This piece closes the open side of a server battery's housing, bears the circuit board and takes pulls on the lead. V-0, 50,000 a year.

Datum: middle of the housing's edge; x to the tail, y inward, z from the back face.

- The opening spans x −89.7 to 91.5 and z 1.5 to 22.5. Beyond x ±88.6 the housing's edge drops to y 2.7. From x −86.2 to −58 the front wall is open from its edge inward, under a hood where the lead turns out.
- Windows, 6.4 x 1.8 from y 1.3: back wall x 0, ±45.5, ±75; front wall x ±45.5.
- The board is 20.4 wide, between y 4.7 and 5.7, with solder tips and a cable tie hanging 1 below it.
- A 2.2 screw, head 4.2 x 1.8, enters at x −86, z 18.5.
- The lead, 11.6 x 2.9, crosses the board toward the front and turns out at x −76.3, z 23.7. The board stops at z 20.1 there. The pull is 25 N.

I mould it in V-0 PC-ABS as a plate sunk 1.4 mm below the edge. End feet, 23.7 mm wide, land on the lowered edges and set its depth. It has 0.15 mm of play each side.

Seven barbs stand out 0.75 mm, so each catches by 0.6. Their ramps spread the walls on the way in, and their flat backs hold.

Two rails, 1 mm wide, bear the board's long edges. The field between them is 1.6 mm thick and leaves 1.7 mm for the 1 mm parts.

Where the lead turns out, a rounded saddle 12.5 mm wide and 1.2 thick rises 1.5 mm above the board, so the wires never rub on its edge. With the whole 25 N sideways near its tip it sees 25 x 4 / 3.0 = 33 MPa.

The screw's head sits in a cup that bears on the board, 9.7 mm from the lead's centre, to hold that corner down against a pull.

The part in FreeCAD (millimetres):

```python
"""Cover."""

import math

import FreeCAD as App
import Part
from FreeCAD import Vector

DEPTH, WALL, DRAFT, CORNER_R = 24, 1.5, 0.6, 0.4
MID = DEPTH / 2
ROOM_W = DEPTH - 2 * WALL
LEDGE_X = 88.6
LEDGE_Y = 2.7
SNAP_X = 45.5
END_SNAP_X = 75
NEAR_SNAPS, FAR_SNAPS = (-SNAP_X, SNAP_X), (-SNAP_X, 0, SNAP_X)
HOOD_X1 = -56.6
BOSS_X = -86
BOSS_OFF = 6.5
COVER_X, COVER_Y, FOOT_X, PLAY, END_PLAY = 91.2, 1.4, 88.4, 0.15, 0.3
BARB_W, BARB_OUT, BARB_LAND = 5.6, 0.75, 0.5
RAIL_T, RAIL_X, FIELD_T = 1, 87, 1.6
EXIT_W, LIP_R = 12.5, 1.2
SADDLE_Y, SADDLE_Z, SADDLE_T = 7.2, 21.8, 1.2
CUP_D, HEAD_ROOM, SEAT_Y = 6.6, 4.6, 3.3
CELL_D = 18.4
AXIS_Y = 15.6
CUSHION_T = 0.5
BARRIER_T = 0.2
BOARD_W = 20.4
BOARD_T = 1
BOARD_Y = AXIS_Y - CELL_D / 2 - CUSHION_T - BARRIER_T
SCREW_HOLE = 2.7
LEAD_X = -76.3
UP = Vector(0, 1, 0)


def prism(points, direction):
    """Extrude the closed polygon through the points."""
    return Part.Face(Part.makePolygon(points + points[:1])).extrude(direction)


def drafted_block(x, z, length, width, y0, y1, draft):
    """Block centred on x and z that narrows by the draft angle from y0 to y1."""
    inset = (y1 - y0) * math.tan(math.radians(draft))
    x0, x1 = x - length / 2, x + length / 2
    z0, z1 = z - width / 2, z + width / 2
    return Part.makeWedge(
        x0, y0, z0, z0 + inset, x0 + inset,
        x1, y1, z1, z1 - inset, x1 - inset,
    )


def long_edges(shape, y):
    """Edges parallel to X at height y."""
    return [
        e for e in shape.Edges
        if abs(e.CenterOfMass.y - y) < 0.01
        and e.BoundBox.YLength < 0.01
        and e.BoundBox.ZLength < 0.01
    ]


edge = ROOM_W / 2 - PLAY
cover = Part.makeBox(
    2 * COVER_X, LEDGE_Y - COVER_Y, 2 * edge, Vector(-COVER_X, COVER_Y, MID - edge)
)
foot = prism(
    [
        Vector(FOOT_X, 0, PLAY),
        Vector(COVER_X, 0, PLAY),
        Vector(COVER_X, LEDGE_Y, PLAY),
        Vector(LEDGE_X + END_PLAY, LEDGE_Y, PLAY),
        Vector(FOOT_X, COVER_Y, PLAY),
    ],
    Vector(0, 0, DEPTH - 2 * PLAY),
)
cover = cover.fuse(foot).fuse(foot.mirror(Vector(0, 0, 0), Vector(1, 0, 0)))

# The lip carries the rim on beneath the hood, beside the wires
lip_x0, lip_x1 = LEAD_X + EXIT_W / 2, HOOD_X1 - WALL - END_PLAY
lip = Part.makeBox(
    lip_x1 - lip_x0, LEDGE_Y, WALL + PLAY, Vector(lip_x0, 0, DEPTH - WALL - PLAY)
)
lip = lip.makeFillet(LIP_R, [
    e for e in lip.Edges
    if abs(e.CenterOfMass.x - lip_x0) < 0.01 and abs(e.CenterOfMass.y) < 0.01
])
cover = cover.fuse(lip)

# Two rails bear the board; the field between them is thick enough for a thumb
rails = drafted_block(0, MID, 2 * RAIL_X, BOARD_W, LEDGE_Y, BOARD_Y - BOARD_T, DRAFT)
field_y = COVER_Y + FIELD_T
field = drafted_block(
    0, MID, 2 * COVER_X, BOARD_W - 2 * RAIL_T, field_y, field_y + BOARD_Y, -DRAFT
)
field = field.makeFillet(CORNER_R, long_edges(field, field_y))
cover = cover.fuse(rails).cut(field)

# The edge stands back from the wires, and a round saddle keeps them off the board's edge
wire_exit = Part.makeBox(
    EXIT_W, BOARD_Y, WALL, Vector(LEAD_X - EXIT_W / 2, 0, SADDLE_Z)
)
saddle = drafted_block(
    LEAD_X, SADDLE_Z - SADDLE_T / 2, EXIT_W, SADDLE_T, LEDGE_Y, SADDLE_Y, DRAFT
)
saddle = saddle.makeFillet(0.45 * SADDLE_T, long_edges(saddle, SADDLE_Y))
cover = cover.cut(wire_exit).fuse(saddle)

# The screw sits in a cup that bears on the board, and holds the saddle against a pull on the lead
cup_h = BOARD_Y - BOARD_T - LEDGE_Y
cup = Part.makeCone(
    CUP_D / 2 + cup_h * math.tan(math.radians(DRAFT)),
    CUP_D / 2,
    cup_h,
    Vector(BOSS_X, LEDGE_Y, MID + BOSS_OFF),
    UP,
)
screw = Vector(BOSS_X, COVER_Y, MID + BOSS_OFF)
cover = (
    cover.fuse(cup)
    .cut(Part.makeCylinder(SCREW_HOLE / 2, SADDLE_Y, screw, UP))
    .cut(Part.makeCylinder(HEAD_ROOM / 2, SEAT_Y - COVER_Y, screw, UP))
)

barbs = []
for side, xs in ((1, NEAR_SNAPS), (-1, (*FAR_SNAPS, -END_SNAP_X, END_SNAP_X))):
    root, tip = MID + side * edge, MID + side * (edge + BARB_OUT)
    for x in xs:
        x0 = x - BARB_W / 2
        barbs.append(prism(
            [
                Vector(x0, COVER_Y, root),
                Vector(x0, LEDGE_Y, root),
                Vector(x0, COVER_Y + BARB_LAND, tip),
                Vector(x0, COVER_Y, tip),
            ],
            Vector(BARB_W, 0, 0),
        ))
cover = cover.multiFuse(barbs).removeSplitter()

result = cover
Part.show(result)
```
